An encoder's glass disc has to be carried on the end of a motor shaft, running true. Take the shaft's end face as datum.

The shaft tail is 7.99 mm in diameter, with an M3 thread 7 mm deep in its end. A shim ring, 6 mm outside and 0.5 mm thick, lies on the end face and sets the disc's height. The disc is 30 mm across with an 11 mm bore and 1 mm thick. Its front face belongs 0.3 mm behind the datum. It is centred by its lines to 0.005 mm under a microscope before it is fixed, and needs 0.1 mm of room on diameter for that.

A circuit board with an 8 mm central hole begins 4.5 mm behind the datum. In front, a 13 mm hole surrounds the shaft. The speed is up to 5000 rpm, the temperature about 90 C, and inertia counts. 60,000 a year.

Runout of the disc becomes angle error, so bore, sleeve and disc seat are turned in one chucking. Aluminium 6061-T6 machines cleanly and adds little inertia.

The hub is a cap over the shaft end. Its 8 mm bore is 5.5 mm deep, so 5 mm of it goes over the tail once the shim is in. One M3 screw through the 2 mm floor clamps floor, shim and shaft together. The screw's head reaches into the board's 8 mm hole without touching.

The sleeve is 10.9 mm outside, which gives the disc its 0.1 mm for centring. The disc is glued to a 17 mm flange, on a ring 3 mm wide. That seat lies 0.8 mm behind the bore's floor, which puts the disc's front face 0.3 mm behind the shaft end. The flange is 1.2 mm thick, and its back stays 2 mm clear of the board.

CAD program (build123d, mm):

```python
"""Disc hub. Its origin is the floor of the bore, which the screw clamps over the shim to the shaft's end."""

from build123d import *

LEAD_IN = 0.3
M3_CLEAR = 3.4
FLANGE_L = 12
FRAME_Z = -FLANGE_L
FRAME_L = 47
BRACKET_Z = FRAME_Z - FRAME_L
DRUM_END = 7.5
TAIL_D = 8
TAIL_END_Z = -79
CARRIER_Z = BRACKET_Z - DRUM_END
CARRIER_T = 4.5
HOLDER_Z = CARRIER_Z - CARRIER_T
TOWER_H = 7.5
MASK = (5.6, 6.4, 0.5)
DISC_BORE = 11
DISC_T = 1
OPTICAL_GAP = 0.3
DISC_Z = HOLDER_Z - TOWER_H - MASK[2] - OPTICAL_GAP
HUB_D = DISC_BORE - 0.1  # room to centre the disc by its lines
HUB_FLANGE_D, HUB_BORE_L, HUB_END_T = 17, 5.5, 2
SHIM_T = 0.5
HUB_Z = TAIL_END_Z - SHIM_T


def outline(points, plane=Plane.XZ):
    """A closed sketch through (a, b) corners; (a, b, radius) is a rounded one."""
    with BuildSketch(plane) as sketch:
        with BuildLine():
            Polyline([p[:2] for p in points], close=True)
        make_face()
        for a, b, radius in (p for p in points if len(p) == 3):
            fillet(sketch.vertices().sort_by_distance((a, b, 0))[0], radius)
    return sketch.sketch


def to_axis(contour):
    """The area between a contour (radius, z) and the axis."""
    return outline([(0, contour[0][1]), *contour, (0, contour[-1][1])])


HUB_SEAT = DISC_Z - DISC_T - HUB_Z
HUB_CONTOUR = [(HUB_D / 2 - LEAD_IN, HUB_BORE_L), (HUB_D / 2, HUB_BORE_L - LEAD_IN), (HUB_D / 2, HUB_SEAT), (HUB_FLANGE_D / 2, HUB_SEAT), (HUB_FLANGE_D / 2, -HUB_END_T)]
HUB_BORE_CONTOUR = [(TAIL_D / 2 + LEAD_IN, HUB_BORE_L), (TAIL_D / 2, HUB_BORE_L - LEAD_IN), (TAIL_D / 2, 0)]

with BuildPart() as hub:
    revolve(to_axis(HUB_CONTOUR), Axis.Z)
    revolve(to_axis(HUB_BORE_CONTOUR), Axis.Z, mode=Mode.SUBTRACT)
    Hole(M3_CLEAR / 2)

result = hub.part
```
